A steering servo sits inside the right wing of a drone, under a screwed cover in the upper skin, and this piece holds both. The datum is the inner end of the elevon's hinge line, with distances square to it and along it. The cover is 54 mm by 70 mm along the hinge, centred 70 mm ahead and 28 mm outboard; its two screws are 70 mm ahead, at 3 mm inboard and 59 mm outboard. The servo body is 30 mm wide and 10 mm thick, centred 70 mm ahead; it runs from 2 mm to 37 mm outboard, with its underside 11.4 mm below the hinge, and its arm hangs from the outer end through a slot in the lower skin. Its ears have holes 38 mm apart, 28 mm outboard, and their undersides lie 7.15 mm below the hinge. The skins are about 28 mm apart at the front of this space and 21 mm at the rear. The servo's pushrod pulls with up to 30 N. It must be replaceable from above; 120 a year.

Both skins curve and taper here, and the servo must sit level between them. Sintered nylon takes those curves directly and needs no tool for 120 pieces.

The piece is two thin rings, one glued to the inside of each skin, joined by a bar and two posts. The rings are 7 mm wide and about 2 mm thick. The upper one stiffens the edge of the opening and reaches 3 mm inside the cover's edge, so the cover has a ledge to lie on.

The bar is 8 mm wide and crosses the frame under the servo's ears. It is cut down to two ledges at ear height, with a 30.6 mm gap for the body, so the servo lifts straight out. Torque and rod pull pass through this bar into both skins. The 7 mm posts take the cover's screws. All screw holes are 1.7 mm, for 2.2 mm tapping screws.

The model, in CadQuery:

```python
"""Right servo frame, drawn where it stands in the aircraft: x aft from the nose, y to the right, z up from the wing plane.
The brief's datum, the inner end of the hinge line, lies at (548.5, 485, 7.4)."""

import math
import cadquery as cq

SKIN = 0.7
BOND, PARTING = 0.12, 0.09  # glue line, and half of the one between upper and lower skin
REFLEX = 0.5  # the section is fuller above at the front and below at the rear
KINK = 485
TIP = 1070
WING = [(KINK, 346, 616, 17, 12, 0), (TIP, 688, 858, 10, 7, 5)]
HINGE_AT = 0.75
HINGE_Z = 7.4
SERVO_Z = -6.4
SERVO = (30, 35, 10)
SERVO_MID = -70
SERVO_EARS = 38
SERVO_EAR_Y = 28
LID, LID_Y, LID_SCREWS = (54, 70), 28, (-3, 59)  # servo cover
Z = cq.Vector(0, 0, 1)

HINGE_ENDS = [(r[1] + HINGE_AT * (r[2] - r[1]), r[0]) for r in WING]
# On the elevon's hinge line: x square to it and aft, y outward, z up
HINGE = cq.Plane(
    origin=(HINGE_ENDS[0][0], KINK, HINGE_Z),
    xDir=(TIP - KINK, HINGE_ENDS[0][0] - HINGE_ENDS[1][0], 0),
    normal=(0, 0, 1),
)


def at_hinge(x, y, z):
    return cq.Workplane(HINGE).transformed(offset=(x, y, z))


def rod(d, place, start, end):
    return cq.Workplane(place).workplane(offset=start).circle(d / 2).extrude(end - start)


def row(y):
    a, b = WING
    return [u + (v - u) * (y - a[0]) / (b[0] - a[0]) for u, v in zip(a[1:], b[1:])]


def fullness(s):
    """NACA four-digit thickness at a share of the chord, 1 at its thickest."""
    return 2.969 * math.sqrt(s) - 1.26 * s - 3.516 * s**2 + 2.843 * s**3 - 1.036 * s**4


def foil(s, y, side):
    """A point on the inside of the upper (1) or lower (-1) skin."""
    lead, trail, above, below, rise = row(y)
    thickness = (above if side > 0 else below) * fullness(s) * (1 + side * REFLEX * (0.3 - s))
    return cq.Vector(lead + s * (trail - lead), y, side * thickness + rise * s + side * PARTING)


def normal(s, y, side):
    along = foil(s + 1e-6, y, side) - foil(s - 1e-6, y, side) if s else Z * side
    across = foil(s, y + 0.5, side) - foil(s, y - 0.5, side)
    return along.normalized().cross(across).normalized() * side


def on_skin(x, y, out):
    """A place so far outside the upper skin's inside, with z along its normal."""
    lead, trail = row(y)[:2]
    s = (x - lead) / (trail - lead)
    n = normal(s, y, 1)
    return cq.Plane(origin=(x, y, foil(s, y, 1).z + out / n.z), normal=n)


def off_skin(s, y, side, out):
    """A point (x, z) so far outside the skin's inside, in the plane of its span station."""
    n = normal(s, y, side)
    p = foil(s, y, side)
    reach = out / (n.x**2 + n.z**2)
    return p.x + n.x * reach, p.z + n.z * reach


def section(y, side, out):
    """The points from the leading edge aft to the hinge, at a span station."""
    return [off_skin(HINGE_AT * (1 - math.cos(math.pi * k / 24)) / 2, y, side, out) for k in range(25)]


def wing_room(y0, y1, gap):
    """The hollow of the outer wing panel, a gap inside its skins."""
    wires = []
    for y in (y0, y1):
        upper, lower = section(y, 1, -gap), section(y, -1, -gap)
        wires.append(
            cq.Workplane("XZ", origin=(0, y, 0))
            .spline(upper, parameters=list(range(25)))
            .lineTo(*lower[-1])
            .spline(lower[-2::-1], parameters=list(range(25)), includeCurrent=True)
            .close()
            .val()
        )
    return cq.Workplane(obj=cq.Solid.makeLoft(wires, True))


def lid_column(grow):
    """The servo cover's outline in plan, drawn up through the aircraft."""
    return (
        at_hinge(SERVO_MID, LID_Y, 0)
        .box(LID[0] + 2 * grow, LID[1] + 2 * grow, 200)
        .edges("|Z")
        .fillet(7 + grow)
    )


def lid_screws():
    points = [HINGE.toWorldCoords((SERVO_MID, y, 0)) for y in LID_SCREWS]
    return [on_skin(p.x, p.y, SKIN + 0.15) for p in points]


def make_right_servo_frame():
    ys, bed = (KINK + 2, KINK + 125), SERVO_Z - 0.75

    # the opening leaves a bar for the servo's ears and posts for the lid's screws
    opening = wing_room(ys[0] - 1, ys[1] + 1, 2.2).union(lid_column(-3))
    opening = opening.cut(at_hinge(SERVO_MID, SERVO_EAR_Y, -40).rect(80, 8).extrude(60))
    for place in lid_screws():
        opening = opening.cut(rod(7, place, -40, 5))

    frame = wing_room(*ys, BOND).intersect(lid_column(4)).cut(opening)

    for half, floor in ((LID[0] / 2 - 3.5, bed), (SERVO[0] / 2 + 0.3, SERVO_Z - SERVO[2] / 2 - 0.2)):
        frame = frame.cut(at_hinge(SERVO_MID, SERVO_EAR_Y, floor).rect(2 * half, 10).extrude(30 - floor))

    frame = frame.cut(
        at_hinge(SERVO_MID, SERVO_EAR_Y, bed)
        .pushPoints([(-SERVO_EARS / 2, 0), (SERVO_EARS / 2, 0)])
        .circle(1.7 / 2)
        .extrude(-7)
    )
    for place in lid_screws():
        frame = frame.cut(rod(1.7, place, -9, 0))
    return frame


result = make_right_servo_frame()
```
